Electronics hang under a boat's hatch lid and drop into the hull with it; this part keeps fingers, loose leads and bilge splashes off them. From the lid's centre at deck level, the hatch opening is 406 by 113 mm, with one long side gently curved, from z 5 downward; inside hang a tray of 378 by 85 mm at z -33 and a heat sink of 116 by 78 mm about (76, 2), down to z -79.5, and an M4 stud at (0, 5.5) starts from a shoulder at z -89. The lid's bosses end at z 12, and its underside is at z 23. Plugs in an area from x 123 to 167 and y -19 to 31 must hang out below, batteries begin at z -138, and 1,600 are needed a year.

The part is a deep tub that follows the hatch's outline. From its rim at z 12 to its floor at z -91 it is 103 mm deep. The rim meets bosses of the lid, and between them a gap of up to 11 mm stays open under the lid. The sides lean in by 6 degrees, which frees so deep a moulding from its core and guides the lid into the opening. Where the tub passes the hatch's edge it clears it by at least 1.7 mm a side.

The load is only its own weight, so the wall is 2 mm of ABS, injection moulded. The floor is drawn up against the stud's shoulder, and one 4.5 mm hole takes the stud. A single hand nut then opens the cover at the bench.

A window of 58 x 60 mm in the floor lets the plugs hang out, so the lid is freed without opening the cover. The splash protection is therefore partial, and the hull has to stay dry. The floor is closed at the other end, and the long sides have four scallops.

The cover doesn't keep fingers out altogether. No plug hangs at the other end, and an equal window there would let a whole hand in through its 58 x 60 mm, so the floor's 2 mm wall runs on across it. The window at the plugs has to stay, and fingers still pass beside them, so there the need is missed: pull the plugs before reaching in. Whether that rule is enough is for the lead engineer to decide.

The model, in build123d:

```python
"""Electronics cover."""

import functools
import math
from build123d import *

DRAFT = 1
SHEER_R = 1350
M4_CLEAR = 4.5
LID_L, LID_END_R, LID_INNER, LID_OUTER, LID_CORNER_R = 450, 81, -73, 84, 45
LID_BOSS_Z = 12
TRAY_MID = (LID_INNER + LID_OUTER) / 2
COVER_INSET, COVER_BOTTOM, COVER_WALL, COVER_DRAFT, SCALLOP_X = 23, -91, 2, 6, 80
COVER_WINDOW_AT, COVER_WINDOW = (141, 3), (58, 60, 12)


def tan(degrees):
    return math.tan(math.radians(degrees))


def rounded_polygon(corners):
    """A sketch through (x, y, corner radius)."""
    with BuildSketch() as shape:
        with BuildLine():
            Polyline(*[c[:2] for c in corners], close=True)
        make_face()
        for x, y, r in corners:
            if r:
                fillet(shape.vertices().sort_by_distance((x, y))[0], r)
    return shape.sketch


@functools.cache
def hatch_outline(inset):
    """Straight on the inner side, following the deck's edge on the outer side, with round ends."""
    reach = LID_L / 2 - LID_END_R
    with BuildSketch() as plan:
        SlotCenterToCenter(2 * reach, 2 * (LID_END_R - inset))
        Rectangle(2 * reach, 200)
        with Locations((0, LID_OUTER - SHEER_R)):
            Circle(SHEER_R - inset, mode=Mode.INTERSECT)
        with Locations((0, LID_INNER + inset)):
            Rectangle(2 * LID_L, 100, align=(Align.CENTER, Align.MAX), mode=Mode.SUBTRACT)
        fillet([v for v in plan.vertices() if abs(v.Y) > 20 and abs(v.X) > reach], LID_CORNER_R - inset)
    return plan.sketch


def hatch_block(inset, z0, z1, draft=DRAFT):
    """The hatch's outline at z0, drawn toward z1 with draft."""
    with BuildPart() as block:
        for further, z in ((0, z0), (abs(z1 - z0) * tan(draft), z1)):
            with BuildSketch(Plane.XY.offset(z)):
                add(hatch_outline(inset + further))
        loft(ruled=True)
    return block.part


def cover_body(inset):
    top = LID_BOSS_Z
    with BuildPart() as body:
        add(hatch_block(COVER_INSET + inset, top, COVER_BOTTOM + inset, COVER_DRAFT))
        fillet(body.edges().group_by(Axis.Z)[0], 8 - inset)
        for place in (Pos(sx * SCALLOP_X, y) * Rot(0, 0, turn) for sx in (1, -1) for y, turn in ((LID_INNER, 180), (LID_OUTER - 2.4, -3.4 * sx))):
            deep = -COVER_INSET - 7 - inset
            with BuildSketch(Plane(place).offset(top + 1)):
                add(rounded_polygon([(-22 - inset / 3, deep, 6 + inset), (22 + inset / 3, deep, 6 + inset), (42 + inset / 3, deep + 14, 0), (-42 - inset / 3, deep + 14, 0)]))
            extrude(amount=top - COVER_BOTTOM - 10, dir=(place * Pos(0, -tan(DRAFT), -1)).position - place.position, mode=Mode.SUBTRACT)
    return body.part


@functools.cache
def make_cover():
    with BuildPart() as cover:
        add(cover_body(0))
        add(cover_body(COVER_WALL), mode=Mode.SUBTRACT)
        with BuildSketch(Plane.XY.offset(COVER_BOTTOM)):
            with Locations((0, TRAY_MID)):
                Circle(M4_CLEAR / 2)
            with Locations(COVER_WINDOW_AT):  # only where the plugs hang: an empty window would let a hand in
                RectangleRounded(*COVER_WINDOW)
        extrude(amount=COVER_WALL, mode=Mode.SUBTRACT)
    return cover.part


result = make_cover()
```
